- Holds the thrust end of a slide's screw: 2,000 N either way. 600 a year.
- Datum: screw axis at the base's end face; x inward, y across, z up.
- Base: ledges at z = −6 from y = 28 to 55.5 and from −28 to −56, trough floor at z = −22. Threads: M4 at (6, ±39.5), M5 at (20, ±48); 4 mm dowels at (24, ±39.5), 6 deep in the base.
- Two bearings, 28 outside, 8 wide, x = 5 to 21, clamped by an M30 x 1 cover threaded over x = 24 to 29. The cover must be locked.
- Shaft seal 23 x 3 on the outer side, x = −3 to 0.
- End plate at x = 0: 32 H7 bore, M5 screws at (±28.5, 7).
- Stop bumpers, 12 across, land at (±23.5, 7) on the inner face.
- Bearings greased from above, under a lid with M3 screws at (15, ±22).
- Bore within 0.04 of true position to seat and dowels.

Thrust and alignment both go through the feet, so the foot faces, bearing seat and cover thread are cut in one set-up. The block is milled 6061-T6, 30 mm long, anodised with the fits masked.

Feet 110 mm wide and 12 high clear the base's shoulders by 0.5 mm and 1 mm, so the dowels alone locate it. They are pressed 8 mm deep into 3.97 holes; the pair takes 2,000 N at 80 MPa in shear. A rounded keel of 19 mm radius hangs in the trough round the bore.

The 28 H7 seat ends at a step with a 23 mm opening, which touches only the outer ring. The same 23 mm bore runs out through a 31.98 mm spigot and takes the seal. A 2 mm grease hole at x = 3 enters between seal and bearings.

The top is flat at z = 17, which backs the bumpers fully but leaves only 2 mm over the cover thread. An M3 hole through the keel locks the cover.

CAD program (CadQuery, mm):

```python
"""Fixed housing."""

import math
import cadquery as cq

PITCH = {3: 0.5, 4: 0.7, 5: 0.8, 6: 1.0}
CLEAR = {3: 3.4, 4: 4.5, 5: 5.5, 6: 6.6}
CBORE = {4: (7.5, 4.5), 5: (9.5, 5.5)}
LEAD_IN, SLIP = 0.4, 0.02  # chamfer at the mouth of an H7 bore, and what a spigot in it is smaller
FINE = 1.0  # pitch of the cover's thread
THREAD_DEPTH = {3: 8, 4: 10, 5: 12, 6: 8}  # blind threads
SEAT_Z = 20
AXIS_Z = 26  # this and SEAT_Z are heights over the base's underside; other heights run from the screw's axis
RAIL_Y = 48
INSIDE_R = 6.5
REGISTER_D = 32  # H7: centres the end plate on this housing
HOUSING_L, BODY_W, FOOT_W, FOOT_H = 30, 70, 110, 12  # the feet clear the base's shoulders
FOOT_Z = SEAT_Z - AXIS_Z
KEEL_R = 19
FOOT_M5 = [(20, side * RAIL_Y) for side in (1, -1)]
FIXED_M4 = [(6, side * 39.5) for side in (1, -1)]
FOOT_DOWELS = [(24, y) for _, y in FIXED_M4]  # under the feet; they set the bore in line with the bearing at the screw's other end
HOUSING_TOP = 17
SPIGOT_D, SPIGOT_L = REGISTER_D - SLIP, 3
THRUST_SCREWS = [(side * 28.5, 7) for side in (1, -1)]  # M5, tie the fixed housing to the end plate
LID_HOLES = [(HOUSING_L / 2, side * 22) for side in (1, -1)]
GREASE_D, GREASE_X = 2, 3  # under the lid, between the outer seal and the bearings
FIXED_OD = 28
BEARING_B = 8
STEP_T = 5
SEAL_OD = 23
COVER_M = 30
COVER_TAP = 7.5
COVER_X = STEP_T + 2 * BEARING_B
COVER_LOCK_X = 27  # M3 set screw through the keel
DOWEL_IN = 8
DOWEL_CORE = 3.8
DOWEL_TIGHT = 3.97


def drilled(tapped):
    """Depth of the core hole under a blind thread."""
    return THREAD_DEPTH[tapped] + 3 * PITCH[tapped]


def blind_hole(d, depth, mouth_d, mouth_depth, point=140):
    """A drilled hole with its point, and a tapped or reamed mouth, down from z = 0."""
    mouth = [(mouth_d / 2, 0), (mouth_d / 2, -mouth_depth), (d / 2, -mouth_depth)]
    return turned([(0, 0), *mouth, (d / 2, -depth), (0, -depth - d / 2 / math.tan(math.radians(point / 2)))])


def tapped_hole(m):
    return blind_hole(m - PITCH[m], drilled(m), m, THREAD_DEPTH[m])


def dowel_hole(d, depth):
    return blind_hole(DOWEL_CORE, depth + 2, d, depth)


def turned(profile):
    """A solid of revolution about z from (radius, z) corners."""
    return cq.Workplane("XZ").polyline(profile).close().revolve(360, (0, 0), (0, 1)).val()


def housing():
    """Feet, a keel in the trough, and the body over the bearing."""
    keel_y = math.sqrt(KEEL_R**2 - FOOT_Z**2)
    block = (
        cq.Workplane("YZ")
        .moveTo(-FOOT_W / 2, FOOT_Z)
        .lineTo(-keel_y, FOOT_Z)
        .threePointArc((0, -KEEL_R), (keel_y, FOOT_Z))
        .lineTo(FOOT_W / 2, FOOT_Z)
        .lineTo(FOOT_W / 2, FOOT_Z + FOOT_H)
        .lineTo(BODY_W / 2, FOOT_Z + FOOT_H)
        .lineTo(BODY_W / 2, HOUSING_TOP)
        .lineTo(-BODY_W / 2, HOUSING_TOP)
        .lineTo(-BODY_W / 2, FOOT_Z + FOOT_H)
        .lineTo(-FOOT_W / 2, FOOT_Z + FOOT_H)
        .close()
        .extrude(HOUSING_L)
        .edges("|X")
        .edges(cq.selectors.BoxSelector((0, -KEEL_R, FOOT_Z - 1), (HOUSING_L, KEEL_R, FOOT_Z + 1)))
        .fillet(INSIDE_R)
    )
    for m, points in ((4, FIXED_M4), (5, FOOT_M5)):
        block = (
            block.copyWorkplane(cq.Workplane("XY", origin=(0, 0, FOOT_Z + FOOT_H)))
            .pushPoints(points)
            .cboreHole(CLEAR[m], *CBORE[m])
        )
    dowel = dowel_hole(DOWEL_TIGHT, DOWEL_IN)
    return (
        block.copyWorkplane(cq.Workplane("YX", origin=(0, 0, FOOT_Z)))
        .pushPoints([(y, x) for x, y in FOOT_DOWELS])
        .cutEach(lambda loc: dowel.moved(loc), True)
    )


lid_hole, thrust_hole = tapped_hole(3), tapped_hole(5)

block = (
    housing()
    .copyWorkplane(cq.Workplane("YZ"))
    .circle(SPIGOT_D / 2)
    .extrude(-SPIGOT_L)
    .copyWorkplane(cq.Workplane("YZ", origin=(HOUSING_L, 0, 0)))
    .pushPoints([(0, 0)])
    .hole(COVER_M, COVER_TAP)
    .copyWorkplane(cq.Workplane("YZ", origin=(HOUSING_L, 0, 0)))
    .pushPoints([(0, 0)])
    .hole(COVER_M - FINE, HOUSING_L - COVER_X)
    .copyWorkplane(cq.Workplane("YZ", origin=(COVER_X, 0, 0)))
    .pushPoints([(0, 0)])
    .cskHole(FIXED_OD, FIXED_OD + 2 * LEAD_IN, 90, COVER_X - STEP_T)
    .copyWorkplane(cq.Workplane("ZY", origin=(-SPIGOT_L, 0, 0)))
    .pushPoints([(0, 0)])
    .cskHole(SEAL_OD, SEAL_OD + 2 * LEAD_IN, 90)
    .copyWorkplane(cq.Workplane("XY", origin=(0, 0, HOUSING_TOP)))
    .pushPoints(LID_HOLES)
    .cutEach(lambda loc: lid_hole.moved(loc), True)
    .copyWorkplane(cq.Workplane("XY", origin=(0, 0, HOUSING_TOP)))
    .pushPoints([(GREASE_X, 0)])
    .hole(GREASE_D, HOUSING_TOP)
    .copyWorkplane(cq.Workplane("ZY"))
    .pushPoints([(z, y) for y, z in THRUST_SCREWS])
    .cutEach(lambda loc: thrust_hole.moved(loc), True)
    .copyWorkplane(cq.Workplane("YX", origin=(0, 0, -KEEL_R)))
    .pushPoints([(0, COVER_LOCK_X)])
    .hole(3, KEEL_R)
)

result = block
```
